- What the user takes hold of to open a lift-up door; one sits at each lower corner.
- It lies on the outer face of a 4 mm plastic pane.
- Two M3 screws come through from inside and stand 5 mm out of that face. They are 28 mm apart, 12 mm above the door's lower edge, and their middle is 20 mm from its side edge.
- It must not stick out past the door's edges.
- One hand pulls with up to 18 N, straight out, then upward.
- Touched all day and wiped with 70% ethanol.
- Needed: 300 a year.

A plain block does the job: 40 x 24 mm, ending flush with the door's side and lower edges, and 10 mm thick so fingertips find an edge to pull on. I mill it from 6061 and anodise it, which stands up to handling and ethanol.

The screws come from inside, so the threads are blind. Each M3 hole has 6 mm of thread, enough for the 5 mm that the screw reaches in, and is drilled 7 mm deep. That leaves 3 mm of metal in front, so the face the user sees has no holes to collect dirt.

The 18 N pull puts about 9 N on each screw. Corners in the outline are rounded to 2 mm for the hand. That alone would leave the edges round the front face sharp, and fingers press on them all day: they have a 0.5 mm chamfer, cut before anodising. The block is symmetrical about its middle, so the same piece fits either corner.

The model, in OpenSCAD:

```openscad
// Door block. The origin is midway between the screws, on the face that lies
// on the pane: 12 above the door's lower edge and 20 from its side edge.
// The block stands out from the pane toward -z.

$fn = 96;

PITCH = 0.5;  // M3 coarse

BLOCK_W = 40;
BLOCK_H = 24;
BLOCK_T = 10;
BLOCK_HOLE = 14;
BLOCK_R = 2;
BLOCK_CHAMFER = 0.5;  // round the front face, where fingers press

eps = 0.01;

module rectangle_rounded(w, h, r) {
    offset(r = r)
        square([w - 2 * r, h - 2 * r], center = true);
}

// Hole from z = 0 downwards
module drill(d, depth) {
    translate([0, 0, -depth])
        cylinder(d = d, h = depth + eps);
}

module tap_blind(m, pitch, depth) {
    drill(m, depth);
    drill(m - pitch, depth + 2 * pitch);
}

module grip() {
    difference() {
        hull() {
            translate([0, 0, BLOCK_CHAMFER - BLOCK_T])
                linear_extrude(height = BLOCK_T - BLOCK_CHAMFER)
                    rectangle_rounded(BLOCK_W, BLOCK_H, BLOCK_R);

            // The front face, smaller by the chamfer all round
            translate([0, 0, -BLOCK_T])
                linear_extrude(height = BLOCK_T)
                    rectangle_rounded(BLOCK_W - 2 * BLOCK_CHAMFER, BLOCK_H - 2 * BLOCK_CHAMFER, BLOCK_R - BLOCK_CHAMFER);
        }

        for (x = [-BLOCK_HOLE, BLOCK_HOLE])
            translate([x, 0, 0])
                tap_blind(3, PITCH, 6);
    }
}

grip();
```
